The first gear of a truck's wheel drive sits on a gearbox output shaft and drives an idler.

The shaft is 20 mm in diameter with a 6 x 6 x 20 mm key. The idler has 27 teeth of module 2.5, 20° pressure angle, and is 20 mm wide; its axis is 55 mm from the shaft's. From the wall behind the gears, the idler covers 2 to 22 mm. The shaft has a 24 mm shoulder 1 mm out from that wall, and a circlip groove that starts 23.15 mm from it. The gears run in grease in a closed case, which leaves a room of 28 mm radius round your gear and 27 mm deep.

Torque peaks at 71 N m in both directions, and the shaft turns at up to 375 rpm. 300 a year are needed.

A 55 mm centre distance with 27 teeth on the idler leaves 17 teeth here, just about the fewest that a 20° hob cuts without undercutting.

At 71 N m the tooth force is 71 / 0.02125 = 3.3 kN. Over the idler's 20 mm width that bends a tooth with 3340 / (20 x 2.5 x 0.30) = 223 MPa. Load reverses with every change of direction, so I choose 16MnCr5, which takes a hard case over a tough core.

The blank is turned, hobbed and broached for the key, then case-hardened, and its bore is ground. Between keyway and tooth root 5 mm of metal is left. The pinion is 22 mm wide, 1 mm more than the idler on each side, so small errors in position cost no tooth contact. Its tips reach 23.75 mm, 4 mm clear of the case. Teeth are thinned by 0.15 mm for backlash.

The model, in CadQuery:

```python
"""Traction pinion. Its axis is z; its end face at z = 0 lies 1 mm out from the wall behind the gears."""

import math
import cadquery as cq


def polar(centre, radius, angle):
    return (centre[0] + radius * math.cos(math.radians(angle)), centre[1] + radius * math.sin(math.radians(angle)))


KEYWAY = {16: (5, 5, 3, 2.3), 20: (6, 6, 3.5, 2.8), 22: (6, 6, 3.5, 2.8), 30: (8, 7, 4, 3.3)}  # DIN 6885: width, height, depth in shaft and hub
LEAD = 0.5  # lead-in chamfer
MODULE = 2.5
BACKLASH = 0.15
PINION_W = 22
PINION_TEETH = 17
TRACTION_SHAFT = 20


def tip_radius(teeth):
    return MODULE * (teeth / 2 + 1)


def cut_teeth(body, teeth, width):
    """Involute gaps, 20 degrees, with a tooth on +x."""
    pitch_r, pressure = MODULE * teeth / 2, math.radians(20)
    base_r, root_r, top_r = pitch_r * math.cos(pressure), pitch_r - 1.25 * MODULE, tip_radius(teeth) + 0.2

    def flank(r, side):
        roll = math.acos(min(base_r / r, 1))
        half_tooth = (math.pi * MODULE / 2 - BACKLASH) / (2 * pitch_r) + math.tan(pressure) - pressure - math.tan(roll) + roll
        return polar((0, 0), r, side * (180 / teeth - math.degrees(half_tooth)))

    gap = (
        cq.Workplane("XY")
        .moveTo(*flank(root_r, -1))
        .lineTo(*flank(base_r, -1))
        .threePointArc(flank(pitch_r, -1), flank(top_r, -1))
        .lineTo(*flank(top_r + 1, -1))
        .lineTo(*flank(top_r + 1, 1))
        .lineTo(*flank(top_r, 1))
        .threePointArc(flank(pitch_r, 1), flank(base_r, 1))
        .lineTo(*flank(root_r, 1))
        .close()
        .extrude(width)
    )
    for k in range(teeth):
        body = body.cut(gap.rotate((0, 0, 0), (0, 0, 1), (k + 0.5) * 360 / teeth))
    return body


teeth = PINION_TEETH
bore = TRACTION_SHAFT

gear = (
    cq.Workplane("XY")
    .circle(tip_radius(teeth))
    .circle(bore / 2)
    .extrude(PINION_W)
    .faces("|Z")
    .edges()
    .chamfer(LEAD)
)

width, _, _, depth = KEYWAY[bore]
gear = gear.cut(cq.Workplane("XY").box(bore / 2 + depth, width, PINION_W, centered=(False, True, False)))

result = cut_teeth(gear, teeth, PINION_W)
```
